On its way from the contacts to the splitter plates, the arc of a 250 V, 6 kA DC breaker runs between two insulating walls, which keep it off the steel pole sheets behind them; 600,000 walls a year cover both sides. With the lower of two 2.4 mm locating posts as zero, x along the body and y up, the other post is at (8.1, 13.3) and an 8 mm magnet passes through at (6.6, 3.1); the contacts meet at (0.3, 20.0), the plates begin at x = -12.2, and the pole sheet reaches from x = -10.6 to 11.4 and y = -3.6 to 23.2. The case leaves room from y = -5.3, or -2.8 right of x = 0.9, up to 25.3, or 17.6 left of x = -2.4, where a rivet's boss stands, and to x = 12.5, or 10.8 above y = 16.2, narrowing to 10.2 at the top; across the body, 2.0 mm remain between the 8 mm wide copper strips and the sheet.

An arc that touched the pole sheet would short itself through the steel, and plastic in its place would char. The wall is steatite, which insulates and stands the heat. It is a flat plate with plain holes, so it can be dry pressed in one stroke and fired.

At 1.8 mm thick it fills most of the 2.0 mm space and leaves 0.1 mm to the copper strips, so the arc can't slip round their edges.

The outline is about 24 x 30 mm. It follows the arc's way from the contacts to within 0.2 mm of the splitter plates, and overlaps the pole sheet on every side, by up to 1.8 mm.

The posts pass through 2.7 mm holes and the magnet through one of 8.3 mm. The 0.3 mm of play takes up the spread in firing shrinkage, so nothing has to be ground. About 1.2 mm of ceramic remains at the narrowest places beside the holes, and most corners are rounded.

With no front or back, one shape serves both sides.

The model, in build123d:

```python
"""Arc wall. The brief's zero, the lower post, lies at (9.2, 12.6) here."""

from build123d import *

SUB = Mode.SUBTRACT
MAGNET = (15.8, 15.7)
MAGNET_D = 8
ARC_WALL = [(-2.8, 7.6, 0.5), (9.1, 7.6, 0.5), (9.8, 10.1, 0.5), (21.2, 10.1, 1), (21.2, 28.4, 0.5), (19.7, 28.8, 0.5), (19.7, 34.6), (19.1, 37.6, 0.5),
            (7, 37.6, 0.5), (7, 30, 1), (-2.8, 30, 0.5)]
ARC_WALL_T = 1.8
POSTS, POST_D = [(9.2, 12.6), (17.3, 25.9)], 2.4  # rise from the base through both arc walls and pole sheets


def rounded(points):
    """A face through the points; a third number rounds that corner."""
    face = Face(Wire.make_polygon([p[:2] for p in points]))
    for x, y, radius in (p for p in points if len(p) == 3):
        face = face.fillet_2d(radius, [face.vertices().sort_by_distance((x, y))[0]])
    return face if face.normal_at().Z > 0 else -face


with BuildPart() as wall:
    with BuildSketch():
        add(rounded(ARC_WALL))
        with Locations(*POSTS):
            Circle(POST_D / 2 + 0.15, mode=SUB)
        with Locations(MAGNET):
            Circle(MAGNET_D / 2 + 0.15, mode=SUB)
    extrude(amount=ARC_WALL_T)

result = wall.part
```
